This is the moving half of a drone arm's fold hinge; 240 a year, outdoors. Datum: the parting face on the arm's axis, x outward, y toward the lock, z up. An upright 10 mm pin at (0, -46) turns in two flanged 12 mm bushes, within a fork 34.2 mm high whose floor is at x = -14. The arm folds 105° toward -y and must stop there. The fixed half has a recess 56.3 mm wide and 3.5 deep. A lever 14 mm thick hooks over a catch pin with 7 kN, which puts 13 kN on the fold pin. The catch pin's journals, 12 and 8 mm, stand at (12.4, 44.3), and its nut bears 22.5 mm from mid-height. An M8 x 1 index plunger at (62, 43) seats at z = -16.5, or at +16.5 on the opposite arm. The arm's 60 mm tube, with a tapped liner, brings 935 N of lift at x = 563. Leads fill an upright row 40 mm high.

The closed hinge sees 935 N x 0.563 m = 526 N m plus the lock's constant pull, in a small space, so I mill it from 7075-T6. The knuckle is 32 mm high with an 11 mm radius. Beside the 12 mm bush holes 5 mm remains on each side: 13,000 / (2 x 5 x 32) = 41 MPa.

A 56 mm spigot, 3 mm long, enters the fixed half and centres the arm. The tube is bonded into a seat 74 mm deep, and eight M5 screws on the four bevels reach its liner. A 48 mm bore with a chamfered mouth lets the leads slide through. On the lock side two rails leave a 14.4 mm slot for the lever and carry the catch pin on both sides of it. The knuckle's flank is cut so that it lands flat on the fork's floor at 105°, which makes the stop without another piece. Plunger holes on both faces let one socket serve either arm, turned over.

The part in CadQuery (millimetres):

```python
"""Rear hinge socket."""

from math import acos, cos, degrees, radians, sin
import cadquery as cq

BOTH = (-1, 1)
LEAD_IN = 0.5
CLEAR = {3: 3.4, 4: 4.5, 5: 5.5, 6: 6.6, 8: 9, 12: 13}
SEAT_D = 60.3
FLATS, BEVEL = 68, 18  # the eight-sided section of the fittings
SOCKET_L = 75
SOCKET_LIP = 6
LIP_BORE = 48
LIP_EDGE = 1  # chamfered and tumbled, for the leads slide over it
SOCKET_COLLAR = (66, 5)
SPIGOT_D = 56
SPIGOT_L = 3
FOLD_Y = -46
KNUCKLE_R = 11
KNUCKLE_H = 16
FOLD_STOP = 14
FOLD = (130, 105)
BUSH_D = 12
LOCK_Y = 43
CATCH_X = 12
PLUNGER_X = 62
LOCK_LUG_R = 10
LOCK_LUG_H = 22.5
LEVER_GAP = 7.2
CATCH_JOURNALS = (12, 8)
CATCH_THROW = 0.8
CATCH_SLACK = 30
PAST_CENTRE = 0.6
RAIL_RADIUS = 7.5
SOCKET_SCREW_X = (22, 64)
BEVEL_SCREW_Y = 20.5
PLUNGER_SEAT = 16.5


def drilled(d, depth, point, normal=(0, 0, 1)):
    return cq.Workplane(cq.Plane(origin=point, normal=normal)).circle(d / 2).extrude(-depth)


def seat(d, depth, point, normal=(0, 0, 1), edge=LEAD_IN):
    """A bore with a lead-in."""
    inward = cq.Vector(*normal) * -1
    lead_in = cq.Solid.makeCone(d / 2 + edge, d / 2, edge, cq.Vector(*point), inward)
    return drilled(d, depth, point, normal).union(cq.Workplane(obj=lead_in))


def polar(r, angle, centre=(0, 0)):
    return centre[0] + r * cos(radians(angle)), centre[1] + r * sin(radians(angle))


def corners_near(body, points):
    """The edges whose middles are nearest to the points."""
    return body.newObject([body.edges(cq.selectors.NearestToPointSelector(p)).val() for p in points])


def hinge_section(fold_h):
    """Along the arm: the eight-sided body, the lock's two rails at +y and the fold's rail at -y."""
    edge = 2 * FLATS / 2 - BEVEL  # a bevel is the line y + z = edge
    half = [
        (FLATS / 2, LEVER_GAP),
        (FLATS - 10, LEVER_GAP),
        (FLATS - 10, LOCK_LUG_H),
        (edge - LOCK_LUG_H, LOCK_LUG_H),
        (FLATS / 2 - BEVEL, FLATS / 2),
        (BEVEL - FLATS / 2, FLATS / 2),
        (fold_h - edge, fold_h),
        (FOLD_Y - FLATS / 2 + 10, fold_h),
    ]
    body = (
        cq.Workplane("YZ")
        .workplane(offset=-SOCKET_END)
        .polyline([*half, *[(y, -z) for y, z in reversed(half)]])
        .close()
        .extrude(2 * SOCKET_END)
    )
    roots = [(0, edge - LOCK_LUG_H, s * LOCK_LUG_H) for s in BOTH] + [(0, fold_h - edge, s * fold_h) for s in BOTH]
    return corners_near(body, roots).fillet(RAIL_RADIUS)


CATCH_AT = polar(CATCH_THROW, 90 - CATCH_SLACK, (CATCH_X, LOCK_Y + PAST_CENTRE))  # its journals
SOCKET_END = SOCKET_L + SOCKET_COLLAR[1]
fold = FOLD[1]

flank, lock_top = FLATS / 2, LOCK_Y + LOCK_LUG_R
foot = polar(FOLD_STOP, fold - 180, (0, FOLD_Y))  # the knuckle's flank lands on the fork's floor when folded
toe = polar(18, fold - 90, foot)
heel = polar((-flank - toe[1]) / sin(radians(55)), 55, toe)
waist = [(CATCH_X + 13, flank), (PLUNGER_X - 13, flank)]
lug_corners = [(SOCKET_L, lock_top), (PLUNGER_X - 9, lock_top), (CATCH_X + 9, lock_top), (0, lock_top)]

plan = (
    cq.Workplane("XY")
    .workplane(offset=-flank)
    .moveTo(0, lock_top)
    .lineTo(0, FOLD_Y + KNUCKLE_R)
    .threePointArc(
        (-KNUCKLE_R, FOLD_Y),
        polar(KNUCKLE_R, fold - 180 - degrees(acos(KNUCKLE_R / FOLD_STOP)), (0, FOLD_Y)),
    )
    .lineTo(*foot)
    .lineTo(*toe)
    .lineTo(*heel)
    .lineTo(SOCKET_L, -flank)
    .lineTo(SOCKET_L, lock_top)
    .lineTo(PLUNGER_X - 9, lock_top)
    .lineTo(*waist[1])
    .lineTo(*waist[0])
    .lineTo(CATCH_X + 9, lock_top)
    .close()
    .extrude(FLATS)
)
plan = corners_near(plan, [(*p, 0) for p in [heel, *waist]]).fillet(7.5)
plan = corners_near(plan, [(*p, 0) for p in lug_corners]).fillet(6)

socket = hinge_section(KNUCKLE_H).intersect(plan)
for s in BOTH:
    # the plunger's lugs are lower than the lock's
    socket = socket.cut(
        cq.Workplane("XY")
        .box(SOCKET_L, 30, 20, centered=(False, False, True))
        .translate((waist[0][0] + 10, flank, s * (PLUNGER_SEAT + 10)))
    )

socket = (
    socket
    .union(cq.Workplane("YZ", origin=(-SPIGOT_L, 0, 0)).circle(SPIGOT_D / 2).extrude(SPIGOT_L))
    .cut(seat(LIP_BORE, SOCKET_L, (-SPIGOT_L, 0, 0), (-1, 0, 0), LIP_EDGE))
    .union(cq.Workplane("YZ", origin=(SOCKET_L, 0, 0)).circle(SOCKET_COLLAR[0] / 2).extrude(SOCKET_COLLAR[1]))
    .cut(seat(SEAT_D, SOCKET_END - SOCKET_LIP, (SOCKET_END, 0, 0), (1, 0, 0)))
    .cut(seat(BUSH_D, FLATS, (0, FOLD_Y, KNUCKLE_H)))
    .cut(seat(CATCH_JOURNALS[0], LOCK_LUG_H, (*CATCH_AT, LOCK_LUG_H)))
    .cut(drilled(CATCH_JOURNALS[1], FLATS, (*CATCH_AT, LOCK_LUG_H)))
    .cut(drilled(8, 2 * PLUNGER_SEAT, (PLUNGER_X, LOCK_Y, PLUNGER_SEAT)))
)
for x in SOCKET_SCREW_X:
    for s in BOTH:
        for e in BOTH:
            point = (x, s * BEVEL_SCREW_Y, e * (FLATS - BEVEL - BEVEL_SCREW_Y))
            socket = socket.cut(drilled(CLEAR[5], 12, point, (0, s, e)))

result = socket
```
